A robot's tool shaft rises through a 58 mm hole in its plastic cover, and belts run underneath. Something must keep fingers that enter the hole away from them; 300 a year are needed. Heights count down from the outer face round the hole. The cover is 3 mm thick there, and the recess round the hole is 66 mm wide, its floor rounded at the edge by 1.5 mm. The shaft is 25 mm thick and carries a 45 mm collar whose screw head reaches 24.2 mm from the axis; the collar travels down to 84. A turning nut, 50 mm across, ends at 94, and fixed screw heads on an 81 mm circle reach up to 114. The piece carries no load but an occasional push by hand, and it must come off with the cover.

The collar sinks deep below the cover, so a plate with a small hole won't do; it has to be a sleeve down to the nut. Its bore of 54 mm clears the collar's screw head by 2.8 mm. It reaches 98 mm down and so overlaps the turning nut by 4 mm, with a ring gap of 2 mm that no finger passes.

A moulded sleeve of this depth would need draft, and between a 58 mm hole and a 54 mm bore there is little to give: half a degree takes 0.86 mm and leaves 1 mm of plastic, too limp beside a turning nut. I turn it from 6061 tube with a wall of 1.85 mm, which stays round and stiff at that length, and anodise it.

A flange, 63 mm across and 1.5 thick, rests on the cover and is glued to it, so both lift off together. The upper edge of the bore is chamfered by 1 mm. The guard keeps hands from the belts only: a finger inside it can still be caught under the descending collar. The drive can press that down with 490 N, and with its brake released the shaft sinks under its load alone. So the arm may run only behind a fence whose gate stops it, the cover needs a crush warning beside the hole, and the load must be propped before anyone releases the brake. A sleeve that lets the collar through can give none of these, so I ask for them elsewhere. The cover's designer is asked for a sticker of 50 by 25 mm, with the sign for crushed hands and the words "Prop the load before releasing the brake". It goes across the recess's floor, where 31 mm lie free between this flange and the opening for the sockets. The manual's writer is asked to allow running only behind the fence, with its gate switch in the arm's stop circuit, and to put the propping of the load, up to 20 kg, ahead of every release of the brake.

The model, in build123d:

```python
"""Quill guard, round the tool shaft. z = 0 is the cover's outer face round the hole, and z points up, so depths are negative."""

from build123d import *

LEAD_IN = 0.5
QUILL_HOLE = 58
GUARD_L = 98
GUARD_BORE = 54
GUARD_FLANGE = 63


def turned(corners, mode=Mode.ADD):
    """A revolved section of corners (radius, z). A third number rounds the corner, or chamfers it if negative."""
    with BuildSketch(Plane.XZ, mode=Mode.PRIVATE) as section:
        with BuildLine():
            Polyline(*[corner[:2] for corner in corners], close=True)
        make_face()
        for r, z, size in (corner for corner in corners if len(corner) > 2):
            (fillet if size > 0 else chamfer)(section.vertices().sort_by_distance((r, z, 0))[0], abs(size))
    revolve(section.sketch, Axis.Z, mode=mode)


GUARD_SECTION = [(GUARD_FLANGE / 2, 1.5, -LEAD_IN), (GUARD_FLANGE / 2, 0), (QUILL_HOLE / 2 - 0.15, 0), (QUILL_HOLE / 2 - 0.15, -GUARD_L, -LEAD_IN), (GUARD_BORE / 2, -GUARD_L), (GUARD_BORE / 2, 1.5, -1)]

with BuildPart() as guard:
    turned(GUARD_SECTION)

result = guard.part
```
